The rotor of a small outrunner motor needs a crown that joins its magnet ring to its shaft. Heights are from the motor's mounting face. The shaft has a 5.03 mm seat above a 6.8 mm collar whose top is at 24 mm. The steel ring, 33.8 mm inside and 37 mm outside, ends at 23 mm. Fourteen magnets, 5.5 mm wide, are bonded inside it with their upper ends at 21.5 mm, evenly spaced. The windings reach 23.3 mm and must be cooled. A propeller hub is clamped on the crown at 28.5 mm by the shaft's nut. The crown passes 0.42 N m at up to 14,000 rpm and must run true. The need is 8,000 a year.

True running asks for the shaft bore and the ring's seat to be cut in one chucking, so this is a turned part, with windows and notches milled afterwards. 7075-T6 keeps it light and firm under the clamped propeller.

The bore is 5.00 mm, a 0.03 mm press on the shaft. The spigot is 33.86 mm, a 0.06 mm press in the ring. Fourteen notches in its edge, 5.65 mm wide and 1.5 mm deep, seat the magnets' ends and set their spacing.

The underside lies at 24 mm, 0.7 mm clear of the windings. Five spokes, 2.6 mm wide, leave windows for the air. Each passes about 7 N sideways at 12 mm radius; at its thin outer end, 1.5 mm high, that makes about 17 MPa. The crown rises towards a 14 mm seat, where the propeller is clamped.

The part in CadQuery (millimetres):

```python
"""Bell top."""

import cadquery as cq

BEARING_BORE = 5
STATOR_H = 15
STATOR_Z = 6.5
STATOR_TOP = STATOR_Z + STATOR_H
MAGNETS = 14
MAGNET_W = 5.5
MAGNET_PLAY = 0.15
FINGER_L = 1.5
SPIGOT_END = STATOR_TOP - FINGER_L
BELL_D = 37
RING_BORE = 33.8
RING_TOP = 23
RIM_EDGE = 0.6
SPIGOT_BORE, BELL_FLOOR, RIM_TOP, RIM_BORE, CONE_TOP, SEAT_D, SEAT_Z = 32, 24, 25.5, 32, 27, 14, 28.5
SPOKES, SPOKE_W, WINDOW_FROM, WINDOW_R = 5, 2.6, 8, 1.6
SPIGOT_PRESS = 0.06
EDGE = 0.3


def turned(profile):
    """A body of revolution about z from (radius, z) corners."""
    return cq.Workplane("XZ").polyline(profile).close().revolve(360, (0, 0, 0), (0, 1, 0))


def bell_windows():
    return (
        cq.Sketch()
        .circle(RIM_BORE / 2)
        .circle(WINDOW_FROM, mode="s")
        .parray(BELL_D / 4, 0, 360, SPOKES)
        .rect(BELL_D / 2, SPOKE_W, mode="s")
        .reset()
        .vertices()
        .fillet(WINDOW_R)
        .reset()
    )


bore, spigot, rim = BEARING_BORE / 2, (RING_BORE + SPIGOT_PRESS) / 2, BELL_D / 2
bell = turned([(bore, BELL_FLOOR + EDGE), (bore + EDGE, BELL_FLOOR), (SPIGOT_BORE / 2, BELL_FLOOR), (SPIGOT_BORE / 2, SPIGOT_END), (spigot - EDGE, SPIGOT_END),
               (spigot, SPIGOT_END + EDGE), (spigot, RING_TOP), (rim - EDGE, RING_TOP), (rim, RING_TOP + EDGE), (rim, RIM_TOP - RIM_EDGE), (rim - RIM_EDGE, RIM_TOP),
               (RIM_BORE / 2, RIM_TOP), (SEAT_D / 2, CONE_TOP), (SEAT_D / 2, SEAT_Z - EDGE), (SEAT_D / 2 - EDGE, SEAT_Z), (bore, SEAT_Z)])
bell = bell.cut(cq.Workplane("XY").placeSketch(bell_windows()).extrude(SEAT_Z))

# Each magnet seats in a notch of the spigot; the fingers between the notches set the pole pitch
notches = (
    cq.Workplane("XY")
    .workplane(offset=SPIGOT_END)
    .polarArray(SPIGOT_BORE / 2, 0, 360, MAGNETS)
    .rect(BELL_D - SPIGOT_BORE, MAGNET_W + MAGNET_PLAY)
    .extrude(FINGER_L)
)

result = bell.cut(notches)
```
